This is the outer shell of a robot dinosaur's left foot and shin, 100,000 a year, for household floors. Take x rearward from the wheel axle, z up from the floor, w outward from the robot's middle.

It meets an inner shell at w 68, whose 2.6 mm screws arrive at (x, z) = (41, 72) on that face, (-40, 33) at w 86, and (-6, 104) and (31, 160) at w 73. At the last three, the joint face is the floor of a cup in the inner shell, 5.7 mm across and 1.5 mm deep, which lines the shells up. The 65 mm wheel fills w 72 to 84; the motor's end reaches w 94.8 at z 77.8, its terminals 96.3. An 11 mm thick heel spur starts at w 68 on two 5.8 mm pegs, at (24, 81.5) and (31, 63), which end at w 83; it may bring the toy's whole 8.8 N. A thigh cover takes x -16 to 24 from z 114 up, and everything forward of x 20 above z 156. Trim with 3.9 mm pegs sits at (0, 43) and (31.3, 183).

A shell open toward the inner half leaves a two-part mould along w, so it is an ABS moulding with walls of about 1.8 mm.

The foot's outer face lies at w 98.5, which leaves room for the motor. A 4 mm stub inside ends at w 95, 0.2 mm behind the motor, and keeps it from backing out of its seat.

The opening for the wheel runs to w 85.5, so the tyre has 1.5 mm beside it.

Two bosses with 6 mm sockets take the ends of the spur's pegs. The pegs are then held at both ends, and a fall on the spur doesn't bend them as cantilevers.

The four screw bosses have 2 mm pilots and stand at the inner shell's joint faces. The trim pegs get 4.1 mm holes. Round the lower one a hexagonal recess 0.6 mm deep marks how the trim sits. A band of the same depth runs round the foot.

CAD program (CadQuery, mm):

```python
"""Leg outer left. The program's X is the brief's x, its Y is z and its Z is w."""

import math
import cadquery as cq

WALL = 1.8
SEAM = 0.1  # glue gap, and the play of trapped pieces
LEAD = 0.4  # the lead-in of a socket or a peg
DRAFT = math.tan(math.radians(0.7))
PILOT = 2
BOSS = 5.5
PEG = 4
DOWEL = 6
DOWEL_BOSS = 8.6
WHEEL_D, TYRE_W, WHEEL_W = 65, 12, 78
LEG_SPLIT = 68
POD = [(-33, 10.5, 4), (23, 10.5, 8), (47, 34, 8), (47, 95, 48), (-53, 95, 50), (-53, 36, 5)]
TYRE_SLOT = [(-27.5, 5), (27.5, 5), (38, 18.5), (31, 25.5), (-27.5, 16)]
TOE_LINE = (-47.8, 29.4)
POD_OUT = ((90, 0.5), (96.6, 7.5), (96.9, 10), (98.5, 10.8))  # W and inset
POD_ROOM = (89.3, 2.3), (94.9, 8.4), (95.1, 11.4), (96.7, 12.4)  # the inside of the pod's outer half, which follows its step a wall apart
BAND, BAND_DEPTH = (38, 48), 0.6
SHIN = [(-12, 80), (40, 80), (18, 107, 10), (43, 146, 50), (43, 203, 20), (8, 203, 10), (-30, 153, 20), (-32, 119, 50)]
SHIN_OUT = ((75, 0.2), (82, 5))
COVER = [(-50, 156), (-21, 142.5, 2), (-16, 114, 17), (24, 114, 18), (19.5, 153, 20), (23, 192, 8), (50, 224), (-50, 230)]
STUD_AT = (31.3, 183)
FOOT_CAP_AT = (0, 43)
FOOT_CAP_D = 27
HEEL, HEEL_D, HEEL_W = (41, 72), 9, 86
LEG_SCREWS = [((-40, 33), 86), ((-6, 104), 73), ((31, 160), 73)]  # place and W of the joint
SPUR = [(28, 56.3, 5), (37.7, 60, 5), (30.3, 79.5, 2), (52, 79, 5), (63, 68, 4), (80, 56, 2), (85, 62, 2), (62, 85, 10), (48, 90, 10), (18.8, 90, 3),
        (18.8, 80.6, 6)]
SPUR_T = 11
SPUR_PEGS = [(24, 81.5), (31, 63)]
MOTOR_L = 25
MOTOR_TABS = 3
MODULE = 0.5
LAST_MODULE = 0.8
MOTOR_TEETH, FIRST_TEETH, PINION_TEETH, SECOND_TEETH, AXLE_TEETH = 10, 36, 12, 40, 40
SECOND_Y = LAST_MODULE * (AXLE_TEETH + PINION_TEETH) / 2
FIRST_Y = SECOND_Y + MODULE * (SECOND_TEETH + PINION_TEETH) / 2
MOTOR_Y = FIRST_Y + MODULE * (FIRST_TEETH + MOTOR_TEETH) / 2
PLATE_W = 66.4
PLATE_T = 1.9


def polar(radius, degrees, centre=(0, 0)):
    return centre[0] + radius * math.cos(math.radians(degrees)), centre[1] + radius * math.sin(math.radians(degrees))


def oblong(x0, y0, x1, y1):
    return [(x0, y0), (x1, y0), (x1, y1), (x0, y1)]


def outline(points, z=0, inset=0):
    """A closed outline through corners (x, y, radius), anticlockwise, drawn in by inset."""
    spots = [cq.Vector(p[0], p[1], 0) for p in points]
    ways = [(b - a).normalized() for a, b in zip(spots, spots[1:] + spots[:1])]
    corners = []
    for point, spot, before, after in zip(points, spots, ways[-1:] + ways, ways):
        turn = math.atan2(before.cross(after).z, before.dot(after))
        inward = cq.Vector(0, 0, 1).cross(before + after).normalized()
        spot = spot + inward * (inset / math.cos(turn / 2))
        if len(point) > 2:
            radius = max(point[2] - math.copysign(1, turn) * inset, 0.3)
            reach = radius * math.tan(abs(turn) / 2)
            corners.append((spot - before * reach, spot + inward * math.copysign(radius / math.cos(turn / 2) - radius, turn), spot + after * reach))
        else:
            corners.append((spot,))
    path = cq.Workplane("XY", origin=(0, 0, z)).moveTo(corners[0][0].x, corners[0][0].y)
    for corner, following in zip(corners, corners[1:] + corners[:1]):
        if len(corner) == 3:
            path = path.threePointArc(corner[1], corner[2])
        path = path.lineTo(following[0].x, following[0].y)
    return path.close().val()


def slab(points, *levels):
    """An outline lofted straight through levels (z, inset): draft, chamfers and steps."""
    return cq.Solid.makeLoft([outline(points, z, inset) for z, inset in levels], True)


def drafted(points, z0, z1, inset=0):
    """An outline at z0 that grows toward z1."""
    return slab(points, (z0, inset), (z1, inset - DRAFT * abs(z1 - z0)))


def post(at, d, z0, z1):
    """A round boss or core pin, d across at z0, that grows toward z1."""
    high = abs(z1 - z0)
    return cq.Solid.makeCone(d / 2, d / 2 + DRAFT * high, high, cq.Vector(*at, z0), cq.Vector(0, 0, math.copysign(1, z1 - z0)))


def bore(at, d, z0, z1):
    return cq.Workplane("XY", origin=(*at, z0)).circle(d / 2).extrude(z1 - z0)


def socket(at, d, z0, z1, slope=0, lead=LEAD):
    """A hole from its mouth at z0 up to z1, with a lead-in; it narrows by slope."""
    r = d / 2
    return (
        cq.Workplane("XZ", origin=(*at, 0))
        .polyline([(0, z0), (r + lead, z0), (r, z0 + abs(lead)), (r - slope * (z1 - z0), z1), (0, z1)])
        .close()
        .revolve(360, (0, 0, 0), (0, 1, 0))
    )


def peg(at, d, z0, z1):
    """A post with a lead-in at its tip, z0."""
    return socket(at, d, z0, z1, -DRAFT, -LEAD)


def pilot(at, d, z0, z1):
    """A screw's pilot hole from its mouth at z0, drafted about its size."""
    return socket(at, d + 0.1, z0, z1, DRAFT, 0.3)


def hexagon(centre, d, turn=0):
    return [polar(d / 2, turn + 60 * k, centre) for k in range(6)]


AXLE_AT = (0, WHEEL_D / 2)
MOTOR_W = PLATE_W + PLATE_T


def tub(points, levels, wall=0):
    """A leg's half from its parting face through levels; with wall, the room in it."""
    rest = [(w - wall * 0.4, inset + wall) for w, inset in levels[:-1]]
    top, top_inset = levels[-1]
    return slab(points, (LEG_SPLIT - wall, wall - 0.02 * wall), *rest, (top - wall, top_inset + wall * 0.5))


def cover_edge(inset=0):
    return slab(COVER, (LEG_SPLIT - 3, inset - 3 * DRAFT), (LEG_SPLIT + 24, inset + 24 * DRAFT))


def band(levels):
    """The recess round the pod, and round its cap."""
    core = slab(POD, (LEG_SPLIT - 2, BAND_DEPTH), *((w - BAND_DEPTH * (1 if k else 0.4), inset + BAND_DEPTH * (0.5 if k else 1))
                                                    for k, (w, inset) in enumerate(levels)))
    return (
        cq.Workplane(obj=drafted(oblong(-60, BAND[0], 60, BAND[1]), LEG_SPLIT - 1, LEG_SPLIT + 35, 0.3))
        .union(cq.Workplane(obj=drafted(hexagon(FOOT_CAP_AT, FOOT_CAP_D + 7), 95, 100)))
        .cut(cq.Workplane(obj=core))
    )


def toe_line():
    """The groove across the pod's toe."""
    return drafted(hexagon(TOE_LINE, 1.8, 8), LEG_SPLIT - 1, LEG_SPLIT + 30)


def leg_notches():
    """The openings of the outer half: for the thigh cover, the tyre and the spur."""
    tyre = drafted(TYRE_SLOT, WHEEL_W + TYRE_W / 2 + 1.5, LEG_SPLIT - 1)
    return [cover_edge(-SEAM), tyre, drafted(SPUR, LEG_SPLIT + SPUR_T + 3 * SEAM, LEG_SPLIT - 1, -2 * SEAM)]


spur_top = LEG_SPLIT + SPUR_T + 3 * SEAM

room = (
    cq.Workplane(obj=slab(POD, (LEG_SPLIT - WALL, WALL - 0.02 * WALL), *POD_ROOM))
    .union(cq.Workplane(obj=tub(SHIN, SHIN_OUT, WALL)))
    .cut(cq.Workplane(obj=post(HEEL, HEEL_D - 2, LEG_SPLIT - 3, 100)))
)
for at, w in LEG_SCREWS:
    room = room.cut(peg(at, BOSS, w, 100))
for at in SPUR_PEGS:
    room = room.cut(cq.Workplane(obj=post(at, DOWEL_BOSS, spur_top, 100)).cut(socket(at, DOWEL, spur_top, 100, DRAFT)))
# keeps the motor in its seat
room = room.cut(cq.Workplane(obj=post((0, AXLE_AT[1] + MOTOR_Y), PEG, MOTOR_W + MOTOR_L + MOTOR_TABS / 2 + 2 * SEAM, 100)))

leg = (
    cq.Workplane(obj=tub(POD, POD_OUT))
    .union(cq.Workplane(obj=tub(SHIN, SHIN_OUT)))
    .union(cq.Workplane(obj=post(HEEL, HEEL_D, HEEL_W, LEG_SPLIT)))
    .cut(band(POD_OUT))
    .cut(cq.Workplane(obj=toe_line()))
    .cut(room)
)
for notch in leg_notches():
    leg = leg.cut(cq.Workplane(obj=notch))
leg = leg.cut(pilot(HEEL, PILOT, LEG_SPLIT, HEEL_W - WALL))
for at, w in LEG_SCREWS:
    leg = leg.cut(pilot(at, PILOT, w, w + 7.3))

result = leg.cut(bore(FOOT_CAP_AT, PEG + SEAM, 90, 100)).cut(bore(STUD_AT, PEG + SEAM, 78, 90))
```
